Needed: the outer shell of a magnetic piston. It carries flux from the ring magnet to a fixed outer pole, holds the guide rings and stops the forward stroke. Heights are from the magnet's rear end, forward positive.
- Magnet arcs: 26.9 mm outside diameter, 0 to 18.5, bonded in.
- Cylinder bore: 32 mm.
- Seal holder behind: pilot 28.92 mm, from -1 to 0, above a 31.5 mm rim.
- Two split guide rings: 30 mm inside, 31.9 mm outside, 2.8 mm wide, with a 0.5 mm chamfer at one end of the bore; one is pushed on from either end, chamfer first.
- Forward position: a damper ring of 29.6 mm bore has its face at 10.5; the pole, also 29.6 mm in bore, starts at 12; a wall closes it at 19.5.
- The front end may wander 0.4 mm sideways.
- Air thrust up to 483 N; 2,000 a year.

The forward position fixes the outline. A nose must enter the 29.6 mm pole and a shoulder must land on the damper at 10.5. The nose is 28.6 mm across, with 0.5 mm a side against the possible wander, and ends at 19, 0.5 mm from the wall. Behind the shoulder the sleeve is 31.5 mm, so the guide rings keep it off the bore.

The bore is 27 mm, which leaves 0.1 mm for adhesive. That makes the nose only 0.8 mm thick.

Two grooves, 3 mm wide with a 30 mm floor, start at 1 and 6.5 and leave 1.5 mm of wall. A 0.5 mm chamfer at each end of the large diameter spreads the rings as they are pushed on.

A short skirt of 29 mm bore fits over the holder's pilot. It is 0.8 mm long and stops 0.2 mm above the rim, so the sleeve seats on the pilot's top.

It is free-cutting steel for the flux, nickel plated. Bore, skirt and grooves are turned in one chucking, which keeps the guide rings true to the magnet.

The part in build123d (millimetres):

```python
"""Sleeve."""

from build123d import *

EDGE = 0.3  # edge break and small lead-in
LEAD_IN = 0.5
POLE_BORE = 29.6
POLE_GAP = 0.5  # a side, between the piston and each pole
PISTON_D = 31.5
MAGNET_OUTER = 27
MAGNET_LENGTH = 18.5
END_RING_THICKNESS = 0.5
NOSE_LENGTH = 8.5
SKIRT_BORE = 29
SKIRT_LENGTH = 0.8
WEAR_GROOVE_D = 30
WEAR_GROOVE_WIDTH = 3
WEAR_GROOVES = (1, 6.5)  # from the magnet's back
NOSE_D = POLE_BORE - 2 * POLE_GAP
CORE_LENGTH = MAGNET_LENGTH + END_RING_THICKNESS
SHOULDER = CORE_LENGTH - NOSE_LENGTH


def disc(outer, inner=0, z=0):
    """Sketch of a disc or ring on the axis, at height z."""
    with BuildSketch(Plane.XY.offset(z), mode=Mode.PRIVATE) as sketch:
        Circle(outer / 2)
        if inner:
            Circle(inner / 2, mode=Mode.SUBTRACT)
    return sketch.sketch


def rims(builder, *places):
    """The round edges at each (diameter, height)."""
    circles = builder.edges().filter_by(GeomType.CIRCLE)
    return [e for e in circles for d, z in places if abs(2 * e.radius - d) < 1e-4 and (e.arc_center - Vector(0, 0, z)).length < 1e-4]


with BuildPart() as sleeve:
    extrude(disc(NOSE_D, MAGNET_OUTER), CORE_LENGTH)  # the nose enters the outer pole
    extrude(disc(PISTON_D, MAGNET_OUTER), SHOULDER)
    extrude(disc(PISTON_D, SKIRT_BORE), -SKIRT_LENGTH)
    for z in WEAR_GROOVES:
        extrude(disc(PISTON_D, WEAR_GROOVE_D, z), WEAR_GROOVE_WIDTH, mode=Mode.SUBTRACT)
    chamfer(rims(sleeve, (PISTON_D, -SKIRT_LENGTH), (PISTON_D, SHOULDER)), LEAD_IN)  # each spreads the wear ring of its end
    chamfer(rims(sleeve, (NOSE_D, CORE_LENGTH), (MAGNET_OUTER, CORE_LENGTH), (SKIRT_BORE, -SKIRT_LENGTH), (MAGNET_OUTER, 0)), EDGE)

result = sleeve.part
```
